A carbon propeller with a flat hub, 34 mm across and 4.2 mm thick, is held down on a drone's motor by four M3 x 12 button screws on a 20 mm circle, with heads 5.7 mm wide. This part lies between the heads and the hub and protects the laminate. The hub has a 12 mm centre hole, in which the motor's shaft ends 0.2 mm below the upper face, and the motor's threads begin at the hub's lower face. The propeller pulls up with 37 N and takes 1.3 N m at up to 2,500 rpm, in all weathers; 800 are needed a year.

Lift pulls the hub against the screw heads with only 37 N, but each screw, tightened to 0.6 N m, presses with about 1 kN, and screw heads alone, turning under that load, would bite into carbon. Four of them bear on about 66 mm², which makes some 60 N/mm²; lift adds only 0.6. A disc 30 mm across touches some 550 mm² of hub and spreads the load well beyond the heads, though the pressure stays highest beneath them.

It is 2.5 mm thick. With the 4.2 mm hub that uses 6.7 mm of the screw and leaves 5.3 mm in the motor's threads. The disc stays flat underneath, because the shaft ends below the hub's face.

The shape is round and simple, so it is turned from 6061-T6 bar, which also keeps it balanced. The four 3.4 mm holes are drilled in a jig, and the cap is anodised black. A 1 mm chamfer runs round the top edge, still 1 mm outside the screw heads. There is a 6 mm hole in the centre.

The part in CadQuery (millimetres):

```python
"""Propeller cap."""

import math
import cadquery as cq

M3_CLEAR = 3.4


def polar(r, angle):
    return r * math.cos(math.radians(angle)), r * math.sin(math.radians(angle))


HUB_D = 30
PROP_CIRCLE = 20
PROP_CAP = 2.5
PROP_CAP_OUT = [(HUB_D / 2, 0), (HUB_D / 2, PROP_CAP - 1), (HUB_D / 2 - 1, PROP_CAP)]
PROP_CAP_IN = [(3, 0), (3, PROP_CAP)]

PROP_SCREWS = [polar(PROP_CIRCLE / 2, a) for a in (45, 135, 225, 315)]

cap = (
    cq.Workplane("XZ")
    .polyline(PROP_CAP_OUT + PROP_CAP_IN[::-1])
    .close()
    .revolve(360, (0, 0, 0), (0, 1, 0))
)
screws = cq.Workplane("XY").pushPoints(PROP_SCREWS).circle(M3_CLEAR / 2).extrude(PROP_CAP)

result = cap.cut(screws)
```
